Design the vertical member of a glazed frame that hangs over a server aisle. It stands between two rails whose sills are 792 mm apart. From each sill a lip rises 11 mm and reaches 11 mm in from the frame's outer face.

Take sizes from the upright's outer edge and outer face:

- An M5 screw comes through each rail, 36 mm from the edge and 16 mm from the face, and projects 17 mm past the sill.
- Braces take 4.2 mm tapping screws in the window edge (72 mm), 6.8 mm from the face and 333 mm above and below the middle.
- Size 6 slot nuts (6.4 mm mouth) sit at 23.5 and 48.5 mm on both faces, which are 30 mm apart.
- The panel's edge comes to 61 mm; foam 11 mm from the face backs it.

The lower rail pulls down with up to 160 N. The yearly need is 6,000.

Slots on both faces and a backing lip, all constant along the length, call for a 6063-T6 extrusion. It is sawn to 792 mm so that its ends butt squarely on the sills, and powder coated with slots and threads masked.

The rails' lips would foul those ends. A router therefore copes each end 11.5 mm back and 11.5 mm deep, which leaves 0.5 mm of play round the lip.

A round port runs through the section on the screw's axis. It is 9 mm across, so it begins at 11.5 mm from the face and the cope just misses it. Its 4.2 mm bore is the tapping size for M5, so the ends need only a 20 mm deep tap for the 17 mm of screw. At 160 N an M5 screw sees about 11 MPa.

The window edge is 5 mm thick to hold the braces' tapping screws, in 3.6 mm pilots.

The part in FreeCAD (millimetres):

```python
"""Upright, drawn lying along x: its middle is at x = 0, its outer face at y = 0 and its outer edge at z = 0."""

import FreeCAD as App
import Part
from FreeCAD import Vector

HEIGHT = 914
FACE, DEPTH = 72, 30
WALL, SILL_WALL, LIP_WALL, EDGE_R = 2, 3, 5, 0.5
LIP, REBATE = 11, 11  # the glazing lip's depth, and its height over the sill
SILL = FACE - REBATE
SLOT_PITCH = 25
SLOT_1, SLOT_2 = (FACE - SLOT_PITCH) / 2, (FACE + SLOT_PITCH) / 2
SLOT_OPEN, SLOT_WIDE, SLOT_SIDE, SLOT_DEEP = 6.4, 11, 5.5, 8  # T-slot 6 for M5 and M6 slot nuts; its inside is bare for bonding
EDGE_SLOT = WALL + SLOT_WIDE / 2  # depth of the fifth slot, in the outer edge; only the rails, cut from the same profile, use it
PORT_DEPTH, PORT_D, PORT_BORE, PORT_TAP = 16, 9, 4.2, 20  # screw port, tapped M5 in the uprights
M5 = 5
COPE_PLAY = 0.5
GUSSET_SCREW = 52
GUSSET_SCREW_DEPTH = 6.8
PILOT = 3.6
SIGNS = (-1, 1)
X = Vector(1, 0, 0)


def both_sides(half):
    """A closed outline that is symmetric about x = 0, from its right half."""
    return half + [(-x, y) for x, y in reversed(half) if x] + half[:1]


def cut_length(outline, length, place=App.Placement()):
    """A length of a closed outline along x, about its middle."""
    points = [place.multVec(Vector(-length / 2, y, z)) for y, z in outline]
    return Part.Face(Part.makePolygon(points)).extrude(X * length)


def frame_profile(length):
    """Hollow profile with five T-slots, a screw port and a glazing lip; y runs from the outer face, z from the outer edge."""
    start = -length / 2
    slots = [
        App.Placement(Vector(0, depth, height), App.Rotation(X, turn))
        for depth, turn in ((0, -90), (DEPTH, 90))
        for height in (SLOT_1, SLOT_2)
    ]
    slots.append(App.Placement(Vector(0, EDGE_SLOT, 0), App.Rotation()))
    wide = SLOT_WIDE / 2
    floor = wide - (SLOT_DEEP - SLOT_SIDE)
    slot_wall = both_sides([(wide + WALL, 0), (wide + WALL, SLOT_SIDE + WALL / 2), (floor + WALL / 2, SLOT_DEEP + WALL)])
    slot = both_sides([(SLOT_OPEN / 2, 0), (SLOT_OPEN / 2, WALL), (wide, WALL), (wide, SLOT_SIDE), (floor, SLOT_DEEP)])

    body = cut_length([(0, 0), (DEPTH, 0), (DEPTH, SILL), (LIP, SILL), (LIP, FACE), (0, FACE), (0, 0)], length)
    hollows = [
        Part.makeBox(length, DEPTH - 2 * WALL, SILL - WALL - SILL_WALL, Vector(start, WALL, WALL)),
        Part.makeBox(length, LIP - 2 * WALL, FACE - WALL - LIP_WALL, Vector(start, WALL, WALL)),
    ]
    web = Part.makeBox(length, DEPTH, WALL, Vector(start, 0, (FACE - WALL) / 2))
    port_start = Vector(start, PORT_DEPTH, FACE / 2)
    # turned so that the cylinder's seam lies within the web
    port = Part.makeCylinder(PORT_D / 2, length, port_start, X).rotated(port_start, X, 90)

    body = body.cut(hollows)
    body = body.fuse([web, port] + [cut_length(slot_wall, length, place) for place in slots])
    body = body.cut([cut_length(slot, length, place) for place in slots]).removeSplitter()
    lengthwise = [e for e in body.Edges if abs(e.tangentAt(e.FirstParameter).x) > 0.99]
    body = body.makeFillet(EDGE_R, lengthwise)
    return body.cut(Part.makeCylinder(PORT_BORE / 2, length, port_start, X))


def pilots(span):
    return [(s * (span / 2 - FACE - GUSSET_SCREW), GUSSET_SCREW_DEPTH) for s in SIGNS]


half = HEIGHT / 2 - SILL
upright = frame_profile(2 * half)
for s in SIGNS:
    cope = Part.makeBox(
        2 * (REBATE + COPE_PLAY),
        2 * (LIP + COPE_PLAY),
        FACE,
        Vector(s * half - REBATE - COPE_PLAY, -LIP - COPE_PLAY, 0),
    )
    tap = Part.makeCylinder(M5 / 2, PORT_TAP, Vector(s * half, PORT_DEPTH, FACE / 2), X * -s)
    upright = upright.cut(cope).cut(tap)  # coped round the rails' lips

screws = [
    Part.makeCylinder(PILOT / 2, LIP_WALL + 1, Vector(x, y, FACE), Vector(0, 0, -1))
    for x, y in pilots(HEIGHT)
]

result = upright.cut(screws)
Part.show(result)
```
